A small infrared camera reads markers on the ceiling from inside a robot's head, and it must look straight up although the head leans back 15°. The datum is midway between two plastic bosses on the head's rear wall, 66 mm apart, whose faces are parallel to the leaning screen and take 2.9 mm screws. The camera is 30 mm wide, 16 mm high and 18 mm deep, weighs 20 g, and has two M3 threads in its back, 20 mm apart and 6 mm deep; its lens stands out of the top. The lens must come under a 26 mm window whose inner face is 38 mm up the head and whose centre is 19.5 mm toward the screen. The place is dry, and the only load is the shaking of door sills. One goes into each of 3,000 robots a year.

Only an angle of 15° separates the bosses' faces from plumb, so one shallow bend does the job. The lower strip screws flat to the bosses, and the upper leg stands upright in the leaning head, with the camera on its front.

I cut it by laser from 2 mm galvanised steel, 80 mm wide to span the bosses. The bend lies 12 mm above the boss holes, and the leg is 22 mm long. Its end stays about 5 mm below the window, and the lens comes up close beneath the pane, so the window's rim cuts off little of the view.

The camera's two 3.4 mm holes are 12 mm up the leg, clear of the bend. An M3 x 6 screw passes the sheet and enters the camera by 4 mm of its 6. With only 20 g to hold, the sheet needs no flanges.

The model, in FreeCAD:

```python
"""Ceiling camera bracket. Its upper leg stands plumb in the leaning head.

The origin is the middle of the head's glass front, with y up the head and z out of the screen; the datum between the bosses lies at (0, 101, -105.5).
"""

import math
import FreeCAD as App
import Part
from FreeCAD import Vector

WALL = 2.5
BOSS_H = 10
CLEAR = {3: 3.4, 4: 4.5, 5: 5.5, 6: 6.6}  # ISO 273 medium
HEAD_TILT = 15
HUMP_D = 118
SKY_BEND, SKY_LEG, SKY_HOLES = 113, 22, 20
SKY_SCREW = (33, 101)
SHEET_T = 2
SIDES = (1, -1)


def sin(degrees):
    return math.sin(math.radians(degrees))


def cos(degrees):
    return math.cos(math.radians(degrees))


def folded(path, t):
    """The section of a sheet that lies left of path, bent to an inside radius of one thickness."""
    start, bend, end = path
    a, b = (bend - start).normalize(), (end - bend).normalize()
    left_a, left_b = Vector(0, -a.z, a.y), Vector(0, -b.z, b.y)
    middle = (left_a + left_b).normalize()
    centre = bend - a * (2 * t * math.tan(a.getAngle(b) / 2)) + left_a * (2 * t)
    near = [centre - way * (2 * t) for way in (left_a, middle, left_b)]
    far = [centre - way * t for way in (left_b, middle, left_a)]
    start_far, end_far = start + left_a * t, end + left_b * t
    edges = [
        Part.LineSegment(start, near[0]),
        Part.Arc(*near),
        Part.LineSegment(near[2], end),
        Part.LineSegment(end, end_far),
        Part.LineSegment(end_far, far[0]),
        Part.Arc(*far),
        Part.LineSegment(far[2], start_far),
        Part.LineSegment(start_far, start),
    ]
    return Part.Face(Part.Wire([e.toShape() for e in edges]))


SKY_FLOOR = -HUMP_D + WALL + BOSS_H
SKY_MOUNT = App.Placement(
    Vector(0, SKY_BEND, SKY_FLOOR), App.Rotation(Vector(1, 0, 0), HEAD_TILT)
) * App.Placement(Vector(0, SKY_LEG / 2 + 1, 0), App.Rotation())

half_width = SKY_SCREW[0] + 7
path = [
    Vector(-half_width, SKY_SCREW[1] - 6, SKY_FLOOR),
    Vector(-half_width, SKY_BEND, SKY_FLOOR),
    Vector(-half_width, SKY_BEND + SKY_LEG * cos(HEAD_TILT), SKY_FLOOR + SKY_LEG * sin(HEAD_TILT)),
]
bracket = folded(path, SHEET_T).extrude(Vector(2 * half_width, 0, 0))

holes = []
for s in SIDES:
    holes.append(Part.makeCylinder(CLEAR[3] / 2, 3 * SHEET_T, Vector(s * SKY_SCREW[0], SKY_SCREW[1], SKY_FLOOR - SHEET_T)))
    hole = Part.makeCylinder(CLEAR[3] / 2, 3 * SHEET_T, Vector(s * SKY_HOLES / 2, 0, -SHEET_T))
    holes.append(hole.transformed(SKY_MOUNT.toMatrix()))

result = bracket.cut(holes)
Part.show(result)
```
